This is the board of a meeting table that one person tips upright, so it may weigh no more than 30 kg; 2,000 are needed a year, for dry rooms, with a white face that wipes clean. From the centre of its underside, two steel brackets cross it 530 mm to either side along its length, each held by six M6 inserts, 15 mm long, which cut their own thread in 8 mm holes: four lie 290 mm either way across the board and 15 mm either side of the bracket's middle, and two on that middle, 150 mm either way. With a 2 mm strip round all four edges it must measure 1,600 x 800 mm, and it carries 1,270 N evenly spread.

Sag sets the least thickness and the mass limit the most. MDF with white melamine faces, 28 mm thick, weighs 1.596 x 0.796 x 0.028 x 750 = 27 kg. At 32 mm it would pass 30 kg.

Between brackets 1,060 mm apart it sags about 2.3 mm under the spread load, taking 2,700 MPa for its stiffness. Slow creep will add to that and is to be tested.

The board is routed to 1,596 x 796 mm, which leaves room for the strips. The twelve 8 mm holes are drilled from the underside, 18 mm deep: 3 mm more than the insert, for chips, and 10 mm short of the show face. Square edges and plain blind holes need no special tools.

The model, in OpenSCAD:

```openscad
// Top.

$fn = 96;

LENGTH = 1600;
WIDTH = 800;
TOP_T = 28;
EDGE_T = 2;
BOARD_L = LENGTH - 2 * EDGE_T;
BOARD_W = WIDTH - 2 * EDGE_T;
PILOT_D = 8;
PILOT_DEPTH = 18;
LEG_Y = 530;
LEGS = [-LEG_Y, LEG_Y];
SCREWS = concat(
    [for (x = [-290, 290], y = [-15, 15]) [x, y]],
    [[-150, 0], [150, 0]]
);
TOP_HOLES = [for (leg = LEGS, s = SCREWS) [s[0], leg + s[1]]];
eps = 0.01;

module pilots() {
    for (p = TOP_HOLES)
        translate([p[0], p[1], -eps])
            cylinder(d = PILOT_D, h = PILOT_DEPTH + eps);
}

difference() {
    translate([-BOARD_W / 2, -BOARD_L / 2, 0])
        cube([BOARD_W, BOARD_L, TOP_T]);
    pilots();
}
```
